At the end of each drone arm this piece carries the motor and shuts in its speed controller; 12,000 are needed a year, for wet work under 211 N of upward thrust and 7 N m of torque. From the arm's axis under the rotor, x outward, it stands at z = 25 on a plate from x = -92 to 36 and 62 mm wide, with M3 holes at (-82, ±26.5) and (-5, ±26.5), M4 holes at (24, ±25) and a 1.5 mm lip 2.2 mm inside its edge, over a controller 40 mm wide that reaches z = 40.6. The motor's foot sits at z = 49 with four M4 threads on a 47 mm circle, at 45° to x, a 34 mm pilot 1.2 mm long, a 27.6 mm spring washer 1.4 mm high below its bearing and a 15 mm shaft washer whose screw head reaches down to z = 44, and at x = -41.5 an 8.5 × 22.5 mm plug, round at its -y end, floats in a 1.8 mm thick grommet with a 3 mm groove.

The motor's seat, the controller's box and the screw columns belong in one stiff piece, and at 12,000 a year a die-casting tool pays. A380 fills 2 mm walls. The roof is 3 mm thick, which suits the grommet's groove and takes the thrust from the motor screws.

The roof has a recess of 34.2 mm, 1.4 mm deep, for the motor's pilot and the spring washer, with a boss below it that keeps the metal 3 mm thick. A 21 mm hole clears the shaft's washer and screw. The plug's opening is 11.5 × 25.5 mm, so the grommet is squeezed by 0.3 mm.

All six threads are blind and open downward, so no fastening to the plate pierces the roof. They stand on both sides of the rotor's axis, and the thrust can't lever the box off. Walls and columns have 2.2° of draft. A slot 12 mm long and 1.2 mm high in each side lets a blade prise the cover off; the plate's 1.5 mm lip stands behind it against spray.

CAD program (CadQuery, mm):

```python
"""Pod cover. The controller's box; the motor stands on it."""

import math
import cadquery as cq

CLEAR = {3: 3.4, 4: 4.5, 5: 5.5, 6: 6.6}  # clearance holes
POD_OUT = 36
BOX_IN = -92
BOX_W = 62
SADDLE_TOP, COVER_TOP, COVER_ROOF = 25, 49, 3
POD_SCREWS = [(24, y) for y in (-25, 25)]  # M4 screws from below: the pair at x = 24 ends in this cover
COVER_SCREWS = [(x, y) for x in (-82, -5) for y in (-26.5, 26.5)]
COVER_THREAD, CLAMP_THREAD = 9, 10
PHASE_X = -41.5
PHASE_PLUG = (8.5, 22.5)
PHASE_SEAL_T = 1.5
PRY_X, PRY_SLOT = 8, (12, 1.2)
COVER_WALL = 2
WAVE_ID = 23
WAVE_H = 1.4
PILOT_D = 34
BASE_SCREW_CIRCLE = 47


def level(z):
    return cq.Workplane("XY", origin=(0, 0, z))


def discs(d, z, height, places=((0, 0),)):
    return level(z).pushPoints(places).circle(d / 2).extrude(height)


def drafted_discs(d, z, height, taper, places=((0, 0),)):
    """Round bosses, d wide at z, whose walls lean in by taper."""
    cone = cq.Solid.makeCone(d / 2, d / 2 - height * math.tan(math.radians(taper)), height)
    return level(z).pushPoints(places).eachpoint(lambda loc: cone.moved(loc), True)


def keyed_plug(size, x, z, height, grow=0):
    """A plug that goes in one way only: round at one end, square at the other."""
    width, length = (v + 2 * grow for v in size)
    return (
        level(z)
        .center(x, 0)
        .rect(width, length)
        .extrude(height)
        .edges("|Z").edges("<Y").fillet(width / 2 - 0.25)
        .edges("|Z").edges(">Y").fillet(2 + grow)
    )


def box_plan(inset=0):
    w, x0, x1 = BOX_W / 2 - inset, BOX_IN + inset, POD_OUT - inset
    nose = [(x1 - 7 + inset * 0.6, -w), (x1, -w + 7 - inset * 0.6)]
    points = [(x0, -w), *nose, *((x, -y) for x, y in nose[::-1]), (x0, w)]
    return cq.Sketch().polygon([*points, points[0]]).vertices().fillet(5 - inset)


def cover_body(inset=0, roof=0):
    body = level(SADDLE_TOP).placeSketch(box_plan(inset)).extrude(COVER_TOP - SADDLE_TOP - roof, taper=2.2)
    slopes = [cq.Plane((BOX_IN, 0, COVER_TOP - 9), (0, 1, 0), (-0.6, 0, 1))]
    for s in (1, -1):
        slopes.append(cq.Plane((0, s * BOX_W / 2, COVER_TOP - 5), (1, 0, 0), (0, s, 1)))
    for slope in slopes:
        body = body.cut(cq.Workplane(slope).workplane(offset=-roof).rect(400, 400).extrude(100))
    return body


def cover_casting():
    """Its screws stand on both sides of the rotor's axis."""
    height = COVER_TOP - SADDLE_TOP
    webs = [(x + k, y * 1.1) for x, y in POD_SCREWS for k in (-1.5, 4.6)]  # webs from these bosses to the corners
    cavity = (
        cover_body(COVER_WALL, COVER_ROOF)
        .cut(drafted_discs(6.6, SADDLE_TOP, height, -2.2, COVER_SCREWS))
        .cut(drafted_discs(8.6, SADDLE_TOP, height, -2.2, POD_SCREWS))
        .cut(drafted_discs(6, SADDLE_TOP, height, -2.2, webs))
        .cut(drafted_discs(PILOT_D + 3.5, COVER_TOP - COVER_ROOF - WAVE_H, COVER_ROOF, -10))
    )

    pilot_floor_d = PILOT_D + 0.2 - 2 * WAVE_H * math.tan(math.radians(1))
    base_screws = (
        level(COVER_TOP)
        .polarArray(BASE_SCREW_CIRCLE / 2, 45, 360, 4)
        .circle(CLEAR[4] / 2)
        .extrude(-COVER_ROOF)
    )
    # a slot in each side, to lever the cover off
    pry_slots = (
        level(SADDLE_TOP)
        .pushPoints([(PRY_X, s * BOX_W / 2) for s in (1, -1)])
        .placeSketch(cq.Sketch().rect(PRY_SLOT[0], 8).vertices().fillet(1))
        .extrude(PRY_SLOT[1], taper=8)
    )
    return (
        cover_body()
        .cut(cavity)
        .cut(drafted_discs(pilot_floor_d, COVER_TOP - WAVE_H, WAVE_H, -1))
        .cut(discs(WAVE_ID - 2, COVER_TOP, -COVER_ROOF - WAVE_H))
        .cut(base_screws)
        .cut(keyed_plug(PHASE_PLUG, PHASE_X, COVER_TOP - COVER_ROOF, COVER_ROOF, PHASE_SEAL_T))
        .cut(pry_slots)
    )


cover = (
    cover_casting()
    .cut(discs(2.5, SADDLE_TOP, COVER_THREAD + 3, COVER_SCREWS))
    .cut(discs(3, SADDLE_TOP, COVER_THREAD, COVER_SCREWS))
    .cut(discs(3.3, SADDLE_TOP, CLAMP_THREAD + 3, POD_SCREWS))
    .cut(discs(4, SADDLE_TOP, CLAMP_THREAD, POD_SCREWS))
)

result = cover
```
